- The part shields the two right-hand propellers of an indoor quadcopter and forms their ducts.
- Datum: craft centre on the floor, z up, nose to -y; right is as seen from the front.
- Rotor axes: (35.4, ±35.4). Propellers 50.8 mm in diameter, blades from z 7.3 to 12.4.
- Motor mounting: the guard is clamped, 3 mm thick, between an arm at z 26.5 and the motor below it. Four M2 screws on a 9 mm circle; a 4 mm clip turns at the centre.
- Columns, 3.5 mm in diameter: one at (26, 0), rising from a floor plate at z 3.5; two at (0, ±27), shared with the opposite guard, which begins at x = -0.2.
- A foam bumper, 6 mm high, is glued round the outside from z 8.5.
- Load: 50 N sideways on one duct from a wall bump; it should spring back.
- 10,000 a year.

Polycarbonate takes a knock and springs back, and at this volume an injection mould pays. Everything is drawn along z, with slight draft on rings, sleeve and struts.

Each duct is 54 mm inside, leaving 1.6 mm at the blade tips, and runs from z 6 to 12.5 to cover the blades. Its wall is about 1.3 mm. A 1.5 mm lip stiffens it, joins the two rings and gives the bumper its seat.

Two forked struts, 120° apart, carry each ring from a 13.6 mm motor pad. A keel under each stem adds depth, and a groove in its back keeps the section from growing thick.

A pad alone would let the ring swing, so the guard also holds on to the columns. A sleeve of 3.7 mm bore fits the side column, and half-round saddles bear on the other two, 0.2 mm short of the centre plane. The ring is still expected to touch the blades from about 36 N. A wider gap would cost thrust.

The part in FreeCAD (millimetres):

```python
"""Right guard."""

import FreeCAD as App
import Part
from FreeCAD import Vector
from math import acos, atan2, cos, degrees, hypot, pi, radians, sin, sqrt, tan

DIAGONAL = 100
ARM = DIAGONAL / 2 / sqrt(2)  # x and y of a rotor axis
LANDING_PAD = (19, 6, 2)
BOTTOM_T = 1.5
COLUMN_L = 23
SIDE_COLUMN_X, END_COLUMN_Y = 26, 27
BOTTOM_Z = LANDING_PAD[2]
FLOOR_Z = BOTTOM_Z + BOTTOM_T  # floor of the electronics bay
DECK_Z = FLOOR_Z + COLUMN_L  # underside of the top plate
M2_CLEAR = 2.2
MOTOR_PCD = 9  # standard base of 11xx to 14xx motors: four M2
GUARD_Z, LIP_T, RING_H = 7, 1.5, 5.5
DUCT_R, RING_R, LIP_R = 27, 28.4, 30.4
RIM_H, RIM_SPAN, FLARE_H = 1, (28.2, 29.7), 1.5  # the duct flares into a rim that lies lower than blades and hub
RING_DRAFT, RING_FILLET = 0.1, 0.4
MOTOR_PAD_D, MOTOR_PAD_T, MOTOR_PAD_BORE = 13.6, 3, 4.7
MOTOR_Z = DECK_Z - MOTOR_PAD_T  # the motors' mounting face
FORK_ANGLES = {-1: (-105, 15), 1: (-45, 75)}  # front and rear ring of the right guard
FORK_ROOT = [((5, 3.9, 26.4), (5, -1, 26.4)), ((7, 2.6, 26.1), (7, -1, 26.1))]
FORK = [((9, 2.1, 25.6), (9, -1, 25.6)), ((17.3, 2.1, 23.6), (20.8, -1, 22.7)), ((18.6, 3.9, 22.9), (21, 2.2, 22.4)),
        ((22.4, 9.2, 20.8), (24, 6.4, 20.8)), ((24.6, 10.5, 15.2), (26.1, 7.3, 15.2))]
FORK_FOOT = [((24.9, 11.1, 13.5), (26.6, 7, 13.5)), ((24.9, 13, 12.2), (27.6, 5.7, 12.2))]
FORK_UNDER = [(7.5, MOTOR_Z), (19, 20.4), (23.5, 18.3), (25.7, 13.9), (27.4, 11.3)]  # radius, height
FORK_CHAMFER, FORK_DRAFT = 0.5, 1
KEEL, KEEL_W, KEEL_H = [(6.7, 22.6), (18.5, 19.6)], (1.8, 4), 1.4  # a rib under each stem: radius and height of its sole
GROOVE_W, GROOVE_DEPTH, GROOVE_SPAN = 1.5, 0.8, (8.5, 19)
SLEEVE_D, SLEEVE_BORE, SLEEVE_TOP = 6.6, 3.7, 14
SADDLE_R, SADDLE_BORE, SADDLE_GAP = 3.3, 3.6, 0.4  # the two guards meet round the front and the rear column
BUMPER_T = 3
WAIST_X = 47.5
WAIST_R = 5.9
UP = Vector(0, 0, 1)


def polar(radius, degrees):
    return radius * cos(radians(degrees)), radius * sin(radians(degrees))


def belt(circles):
    """The face inside an anticlockwise run of circles (x, y, r) joined by tangents; r < 0 is an inside corner."""
    normals = [atan2(y1 - y0, x1 - x0) - acos((r0 - r1) / hypot(x1 - x0, y1 - y0))
               for (x0, y0, r0), (x1, y1, r1) in zip(circles, circles[1:] + circles[:1])]
    on = lambda circle, angle: Vector(circle[0] + circle[2] * cos(angle), circle[1] + circle[2] * sin(angle), 0)
    edges = []
    for k, circle in enumerate(circles):
        come, go = normals[k - 1], normals[k]
        turn = (go - come) % (2 * pi) if circle[2] > 0 else -((come - go) % (2 * pi))
        edges.append(Part.Arc(on(circle, come), on(circle, come + turn / 2), on(circle, go)).toShape())
        start, end = on(circle, go), on(circles[(k + 1) % len(circles)], go)
        edges.append(Part.LineSegment(start, end).toShape())
    return Part.Face(Part.Wire(edges))


def polygon(points):
    return Part.makePolygon(points + points[:1])


def section(points):
    """A half section (radius, z), to be revolved about z."""
    return Part.Face(polygon([Vector(r, 0, z) for r, z in points]))


MOTOR_HOLES = [polar(MOTOR_PCD / 2, 90 * k) for k in range(4)]


def fork_section(outer, inner):
    """An upright section with a chamfer on each side of its back; it reaches down into the ring."""
    outer, inner = Vector(*outer), Vector(*inner)
    step, drop = (inner - outer).normalize() * FORK_CHAMFER, Vector(0, 0, FORK_CHAMFER)
    flat = Vector(step.x, step.y, 0).normalize() * tan(radians(FORK_DRAFT))
    foot = lambda top, way: Vector(top.x, top.y, GUARD_Z) + flat * (way * (top.z - GUARD_Z))
    return polygon([foot(outer, -1), outer - drop, outer + step, inner - step, inner - drop, foot(inner, 1)])


def fork():
    """A forked strut along +x, from the motor pad down to the ring, with a groove along its stem and a keel under it."""
    (r0, _, z0), (r1, _, z1) = FORK[0][0], FORK[1][0]
    start, end = GROOVE_SPAN
    floor = GUARD_Z - 1
    half = Part.makeLoft([fork_section(*row) for row in FORK_ROOT + FORK + FORK_FOOT], True, True)
    half = half.common(Part.makeBox(40, 40, 40))
    strut = half.fuse(half.mirror(Vector(0, 0, 0), Vector(0, 1, 0)))

    under = section([(0, MOTOR_Z), *FORK_UNDER, (LIP_R, FORK_UNDER[-1][1]), (LIP_R, floor), (0, floor)])
    under = under.rotated(Vector(0, 0, 0), UP, 180)
    strut = strut.cut(under.revolve(Vector(0, 0, 0), UP, 360))

    soles = []
    for radius, height in KEEL:
        soles.append(polygon([Vector(radius, KEEL_W[0] / 2, height), Vector(radius, KEEL_W[1] / 2, height + KEEL_H),
                              Vector(radius, -KEEL_W[1] / 2, height + KEEL_H), Vector(radius, -KEEL_W[0] / 2, height)]))
    strut = strut.fuse(Part.makeLoft(soles, True))

    groove = belt([(start - r0 + GROOVE_W / 2, 0, GROOVE_W / 2), (end - r0 - GROOVE_W / 2, 0, GROOVE_W / 2)])
    slope = degrees(atan2(z0 - z1, r1 - r0))
    groove.Placement = App.Placement(Vector(r0, 0, z0 - GROOVE_DEPTH), App.Rotation(Vector(0, 1, 0), slope))
    return strut.cut(groove.extrude(Vector(0, 0, 2)))


def make_right_guard():
    ring_top, lip_top = GUARD_Z + RING_H, GUARD_Z + LIP_T
    waist = (WAIST_X, 0, -(WAIST_R + RING_R + BUMPER_T - LIP_R))
    lip = [(ARM, -ARM, LIP_R), waist, (ARM, ARM, LIP_R), (22.2, 4.9, -2), (SIDE_COLUMN_X, 0, SLEEVE_D / 2 + 0.4), (22.2, -4.9, -2)]
    rim_z, flange = GUARD_Z - RIM_H, LIP_R - 0.2
    ring = section([(DUCT_R + RING_DRAFT, rim_z + FLARE_H), *((r, rim_z) for r in RIM_SPAN), (flange, GUARD_Z), (flange, lip_top),
                    (RING_R, lip_top), (RING_R - RING_DRAFT, ring_top), (DUCT_R, ring_top)])
    ring = ring.revolve(Vector(0, 0, 0), UP, 360)
    ring = ring.makeFillet(RING_FILLET, [e for e in ring.Edges if isinstance(e.Curve, Part.Circle) and abs(e.Curve.Radius - RING_R) < 1e-4])
    pad = section([(MOTOR_PAD_BORE / 2, MOTOR_Z), (MOTOR_PAD_D / 2, MOTOR_Z), (MOTOR_PAD_D / 2 - RING_DRAFT, DECK_Z), (MOTOR_PAD_BORE / 2, DECK_Z)])
    pad = pad.revolve(Vector(0, 0, 0), UP, 360)
    outer, inner = SLEEVE_D / 2, SLEEVE_BORE / 2
    sleeve = section([(inner + RING_DRAFT, FLOOR_Z), (outer - RING_DRAFT, FLOOR_Z), (outer, GUARD_Z), (outer, lip_top),
                      (outer - RING_DRAFT, SLEEVE_TOP), (inner + RING_DRAFT, SLEEVE_TOP), (inner, GUARD_Z + LIP_T / 2)])
    sleeve = sleeve.revolve(Vector(0, 0, 0), UP, 360).translated(Vector(SIDE_COLUMN_X, 0, 0))

    faces = [belt(lip)]
    openings = [(SIDE_COLUMN_X, 0, (inner + outer) / 2)]
    for y in (-END_COLUMN_Y, END_COLUMN_Y):
        faces.append(belt([(0, y, SADDLE_R), (12, y * 0.95, 2 * SADDLE_R)]))
        openings.append((0, y, SADDLE_BORE / 2))
    for y in (-ARM, ARM):
        openings.append((ARM, y, (DUCT_R + RING_R) / 2))
    plates = [face.translated(Vector(0, 0, GUARD_Z)).extrude(Vector(0, 0, LIP_T)) for face in faces]
    guard = plates[0].multiFuse(plates[1:])
    guard = guard.common(Part.makeBox(80, 160, 20, Vector(SADDLE_GAP / 2, -80, 0)))
    guard = guard.cut([Part.makeCylinder(r, 20, Vector(x, y, 0)) for x, y, r in openings]).removeSplitter()

    strut = fork()
    parts, holes = [sleeve], []
    for side, angles in FORK_ANGLES.items():
        centre = Vector(ARM, side * ARM, 0)
        parts += [ring.translated(centre), pad.translated(centre)]
        parts += [strut.rotated(Vector(0, 0, 0), UP, angle).translated(centre) for angle in angles]
        holes += [Part.makeCylinder(M2_CLEAR / 2, MOTOR_PAD_T, centre + Vector(x, y, MOTOR_Z)) for x, y in MOTOR_HOLES]
    return guard.multiFuse(parts).cut(holes).removeSplitter()


result = make_right_guard()
Part.show(result)
```
